Wheels on a tracked robot turn on a fixed sleeve that an M3 bolt clamps between two 9 mm washers against the side plate. The ABS wheel hub is 31.9 mm long. Its bore is 6.2 mm at two lands, one 3 mm long at the plate end and one 12 mm long at the outer end, with grease between. The bolt has to be fully tight while the wheel still turns freely, at up to 204 rpm. A jammed track loads the wheel with 75 N, 26 mm from the sleeve's inner end. Conditions are dry and dusty, and 30,000 sleeves are wanted each year.

The sleeve is both spacer and bearing. At 32.5 mm it is 0.6 mm longer than the hub, so the washers clamp the sleeve and never the wheel. Its 6 mm outside leaves 0.2 mm of running play, and its 3.2 mm bore slides over the bolt.

Brass runs well against ABS with grease and doesn't rust. Drawn C260 tube already has the surface and diameter needed, so the only work is to saw it to length and tumble off the burrs.

At the clamped end, 75 N at 26 mm gives 1.95 N m. The tube's section modulus is 19.5 mm³, so bending makes about 100 MPa. The sleeve only butts on its washer, so it needs the bolt to hold it upright: a fully tight M3 bolt of class 8.8 pulls about 2.2 kN, which presses the tube's 20.2 mm² to 109 MPa and keeps the joint closed. Together that is about 210 MPa on the pressed side, about half the yield of hard-drawn C260. The outer land carries about 1 MPa.

CAD program (CadQuery, mm):

```python
"""Axle sleeve."""

import cadquery as cq

SLEEVE_D = 6
SLEEVE_BORE = 3.2
SLEEVE_L = 32.5

sleeve = (
    cq.Workplane("XY")
    .circle(SLEEVE_D / 2)
    .circle(SLEEVE_BORE / 2)
    .extrude(SLEEVE_L)
)

result = sleeve
```
